Design the closure for either end of an 80 mm air cylinder; it guides and seals the 25 mm rod and stops the piston, and 10,000 are needed a year. Heights count from the face that rests on a retaining ring, positive toward the piston: the 82 mm seat narrows at 30° from 6.2 mm, air enters through its wall between 8.5 and 14 mm, and the piston's bumper lands at 10.7 mm on a ring of 52 to 65 mm diameter with up to 12.7 kN. It holds a pressed bush of 28 × 10 mm, a rod seal of 25 × 33 × 5 mm and an O-ring of 78 × 2 mm, and may reach 7.8 mm outward and, inside 52 mm diameter, 13 mm inward; proof pressure is 15 bar.

At 10,000 a year a die pays, and casting forms pockets that would be slow to mill. The A380 casting is then turned where it seats and seals.

The blow has to reach the retaining ring at the rim. A solid stop ring of 52 to 65 mm takes it, on a web 5.7 mm thick. Inside and outside that ring lie two rows of pockets, each with eight 4 mm ribs. The rows are staggered to keep the walls even, and have 3° of draft.

The rim is only 8.2 mm high, just below the air inlet, so air can spread to the piston. A 30° cone on its edge meets the seat's shoulder.

The bush has 5.5 mm of wall round it; only the 36 mm boss at the top, 1 mm high, thins it to about 4 mm. The rod seal sits in a closed groove in a 39 mm hub on the outer side, with 3 mm of wall round it. The hub reaches 7.5 mm outward, inside the limit. The O-ring groove squeezes its cord by a fifth.

The model, in CadQuery:

```python
"""Collar. The ring's face is z = 0, the piston's side is up."""

import math
import cadquery as cq

ROD = 25
BREAK, CHAMFER = 0.3, 0.5  # broken edges and lead-ins
SEAT_D, SEAT_DEPTH = 82, 14
SHOULDER_ANGLE = 30  # the cone on the rim, measured from the axis; the seat's shoulder has the same
LEAD_ANGLE = 20
RING_LAND = 5.3
RING_T = 2.5
CORD_DEPTH, CORD_GROOVE_W = 1.6, 2.7
COLLAR_D, COLLAR_T = SEAT_D - 0.1, 11.7
COLLAR_PLAY = 0.25  # the cone starts so far short of the seat's shoulder
GASKET_Z = 3.3
STOP_T = 10.7  # the face of the ribs and of the stop ring
STOP_IN, STOP_OUT = 52, 65  # the bumper lands on this ring, close to the retaining ring, so that a blow hardly bends the web
BOSS_D = 36  # round the bush; it enters the piston's recess
FLANGE_T = 8.2  # lower than the ribs, so that air reaches the piston at the end of its stroke
HUB_D, HUB_OUT, HUB_R = 39, 7.5, 1.2
WEB_T, POCKET_IN, POCKET_OUT, POCKET_R = 5.7, 39, 73, 1.2
RIBS, RIB_T, POCKET_DRAFT = 8, 4, 3
RIB_END_D = 76  # the ribs run out over the rim, and stop the piston if too hard a blow flattens its bumper
LIP_D, LIP_T = ROD + 0.4, 1.6  # the wall behind the rod seal
BUSH_D, BUSH_L, BUSH_SINK = 28, 10, 0.3  # ISO 3547 wrapped bush in an H7 seat
BUSH_LEAD = 1
ROD_SEAL_D = 33
ROD_SEAL_GROOVE_W = 6
ROD_SEAL_Z = LIP_T - HUB_OUT
BUSH_Z = COLLAR_T - BUSH_SINK - BUSH_L
LEAD = math.tan(math.radians(LEAD_ANGLE))
SHOULDER = math.tan(math.radians(SHOULDER_ANGLE))
DRAFT = math.tan(math.radians(POCKET_DRAFT))


def pocket_row(outline, past, turn):
    """A row of cored pockets of this half section, parted by ribs; the first rib stands at the angle turn."""
    shrink, top = (STOP_T - WEB_T) * DRAFT, STOP_T + past
    pockets = cq.Workplane("XZ").polyline(outline).close().revolve(360, (0, 0, 0), (0, 1, 0))
    rib = (
        cq.Workplane("YZ")
        .polyline([(-RIB_T / 2 - shrink, WEB_T), (RIB_T / 2 + shrink, WEB_T), (RIB_T / 2 - past * DRAFT, top), (past * DRAFT - RIB_T / 2, top)])
        .close()
        .extrude(POCKET_OUT)
    )
    for k in range(RIBS):
        pockets = pockets.cut(rib.rotate((0, 0, 0), (0, 0, 1), 360 * k / RIBS))

    def rounded(edge):
        middle = edge.positionAt(0.5)
        return middle.z < top - 0.01 and math.hypot(middle.x, middle.y) < SEAT_D / 2 - 1

    return pockets.edges().filter(rounded).fillet(POCKET_R).rotate((0, 0, 0), (0, 0, 1), turn)


def collar_pockets(past):
    """The rows inside and outside the stop ring, reaching so far past its face. The outer one is open over the rim; the ribs are staggered to keep the walls even."""
    shrink, top = (STOP_T - WEB_T) * DRAFT, STOP_T + past
    inner = [(POCKET_IN / 2 + shrink, WEB_T), (STOP_IN / 2 - shrink, WEB_T), (STOP_IN / 2 + past * DRAFT, top), (POCKET_IN / 2 - past * DRAFT, top)]
    outer = [(STOP_OUT / 2 + shrink, WEB_T), (POCKET_OUT / 2 - (FLANGE_T - WEB_T) * DRAFT, WEB_T), (POCKET_OUT / 2, FLANGE_T), (SEAT_D / 2, FLANGE_T),
             (SEAT_D / 2, top), (STOP_OUT / 2 - past * DRAFT, top)]
    return [pocket_row(inner, past, 180 / RIBS), pocket_row(outer, past, 0)]


def collar_cone():
    """(radius, z) at both ends of the cone that meets the seat's shoulder."""
    start = SEAT_DEPTH - RING_LAND - RING_T - COLLAR_PLAY
    return [(COLLAR_D / 2, start), (COLLAR_D / 2 - (FLANGE_T - start) * SHOULDER, FLANGE_T)]


def rib_end():
    """(radius, z) at the foot and the top of the ribs' outer ends."""
    return [(RIB_END_D / 2 + (STOP_T - FLANGE_T) * DRAFT, FLANGE_T), (RIB_END_D / 2, STOP_T)]


gasket_groove = [
    (COLLAR_D / 2, GASKET_Z - CORD_GROOVE_W / 2),
    (SEAT_D / 2 - CORD_DEPTH, GASKET_Z - CORD_GROOVE_W / 2),
    (SEAT_D / 2 - CORD_DEPTH, GASKET_Z + CORD_GROOVE_W / 2),
    (COLLAR_D / 2, GASKET_Z + CORD_GROOVE_W / 2),
]
rod_seal_groove = [
    (LIP_D / 2, ROD_SEAL_Z + ROD_SEAL_GROOVE_W),
    (ROD_SEAL_D / 2, ROD_SEAL_Z + ROD_SEAL_GROOVE_W),
    (ROD_SEAL_D / 2, ROD_SEAL_Z),
    (LIP_D / 2, ROD_SEAL_Z),
]

collar = (
    cq.Workplane("XZ")
    .moveTo(LIP_D / 2 + BREAK, -HUB_OUT)
    .lineTo(HUB_D / 2 - CHAMFER, -HUB_OUT)
    .lineTo(HUB_D / 2, -HUB_OUT + CHAMFER)
    .lineTo(HUB_D / 2, -HUB_R)
    .tangentArcPoint((HUB_D / 2 + HUB_R, 0), relative=False)
    .polyline(
        [
            (COLLAR_D / 2 - BREAK, 0),
            (COLLAR_D / 2, BREAK),
            *gasket_groove,
            *collar_cone(),
            *rib_end(),
            (BOSS_D / 2, STOP_T),
            (BOSS_D / 2, COLLAR_T - BREAK),
            (BOSS_D / 2 - BREAK, COLLAR_T),
            (BUSH_D / 2 + BUSH_LEAD * LEAD, COLLAR_T),
            (BUSH_D / 2, COLLAR_T - BUSH_LEAD),
            (BUSH_D / 2, BUSH_Z),
            (LIP_D / 2 + BREAK, BUSH_Z),
            (LIP_D / 2, BUSH_Z - BREAK),
            *rod_seal_groove,
            (LIP_D / 2, -HUB_OUT + BREAK),
        ],
        includeCurrent=True,
    )
    .close()
    .revolve(360, (0, 0, 0), (0, 1, 0))
)
for pockets in collar_pockets(CHAMFER):
    collar = collar.cut(pockets)

result = collar
```
